This pin carries one end of a levelling rod on a palletizing arm, standing out from one side of a lug 28 mm thick with a 20 mm H7 bore. From the lug's face outwards come a 6 mm spacer and then two ball bearings of 20 mm bore, up to 30 mm, whose inner rings must be clamped; a dust cap leaves room to 35 mm from the face and 35 mm across. The rod pulls with up to about 600 N in work and up to 7 kN in a collision, centred on the bearings, 18 mm from the lug. The lug's far side is open to a retaining plate 46 mm across. The yearly need is 1,600, and the pin must come out for a bearing change.

The pin is a cantilever. A collision bends it at the lug's face with 7,000 × 0.018 = 126 N m, which on 20 mm is 160 MPa. C45 bears that unhardened, since the rings are clamped and nothing runs on the pin itself.

It is turned from bar with a head 26 mm across and 3 mm high, which presses on the inner ring and fits under the cap. The first 24 mm are a js6 seat for the bearings. The rest is 0.03 mm smaller, so it slides through spacer and lug and draws out again. Both are cut in one chucking, because the rod's centre depends on them.

The shank is 57 mm long and the stack 58 mm, so a plate on the lug's back clamps the stack before it touches the pin. The M8 thread for its screw is 16 mm deep, and its drilled hole ends short of the section that bends most.

The model, in FreeCAD:

```python
"""Rod pin. z = 0 is the underside of its head, 30 mm out from the lug's face; the shank runs along -z, into the lug."""

import math
import FreeCAD as App
import Part
from FreeCAD import Vector

LEAD_IN = 0.5
PLAY = 0.03  # off a pilot or pin that slides into an H7 bore
PITCH = {3: 0.5, 4: 0.7, 5: 0.8, 6: 1, 8: 1.25, 10: 1.5, 12: 1.75}

LUG_T = 28
EYE_GAP = 2
EYE_LIP = 4
ROD_BEARING = (20, 42, 12)
PIN_HEAD = (26, 3)
PIVOT_FACE = 67
WRIST_BEARING = (25, 47, 12)
FLOATING_BEARING = (25, 42, 9)  # 6905-2RS; the wrist's sizes are for a second pin of the same form, which is not built here
WRIST_HEAD = (32, 3)
WRIST_CAP_SEAT = 2
WRIST_RACE_Z = PIVOT_FACE - WRIST_CAP_SEAT - WRIST_BEARING[2]
PIN_TAP_DEPTH = 16


def drilled_depth(d, depth):
    """How deep the full diameter of a blind hole's drill goes."""
    return depth + 3 * PITCH[d]


def drill_size(d):
    return round(d - PITCH[d] + 0.01, 1)


def turned(*points):
    """A half section (radius, z), revolved."""
    outline = [Vector(r, 0, z) for r, z in points]
    face = Part.Face(Part.makePolygon(outline + outline[:1]))
    return face.revolve(Vector(0, 0, 0), Vector(0, 0, 1), 360)


def tapped_hole(d, depth, z):
    """The cutter for a blind tapped hole that runs up from a face at z."""
    r, core = d / 2, drill_size(d) / 2
    deep = drilled_depth(d, depth)
    point = core / math.tan(math.radians(140) / 2)
    return turned((0, z - 0.01), (r, z - 0.01), (r, z + depth), (core, z + depth), (core, z + deep), (0, z + deep + point))


def pin_section(d, head, journal, length):
    """A headed pin along -z; past its journal it slides."""
    r, slim = d / 2, d / 2 - PLAY / 2
    step = [(slim, -journal - 0.5), (r, -journal)] if journal else [(slim, 0)]
    return [(0, -length), (slim - 1, -length), (slim, 1 - length), *step, *([(r, 0)] if journal else []), (head[0] / 2, 0), (head[0] / 2, head[1] - LEAD_IN), (head[0] / 2 - LEAD_IN, head[1]), (0, head[1])]


ROD_PIN_L = 2 * ROD_BEARING[2] + EYE_LIP + EYE_GAP + LUG_T - 1
WRIST_SHAFT_L = 2 * WRIST_RACE_Z + WRIST_BEARING[2] + FLOATING_BEARING[2] - 1
PINS = {"rod": (ROD_BEARING[0], PIN_HEAD, 2 * ROD_BEARING[2], ROD_PIN_L), "wrist": (WRIST_BEARING[0], WRIST_HEAD, WRIST_BEARING[2], WRIST_SHAFT_L)}
kind = "rod"

pin = turned(*pin_section(*PINS[kind]))
pin = pin.cut(tapped_hole(8, PIN_TAP_DEPTH, -PINS[kind][3]))

result = pin
Part.show(result)
```
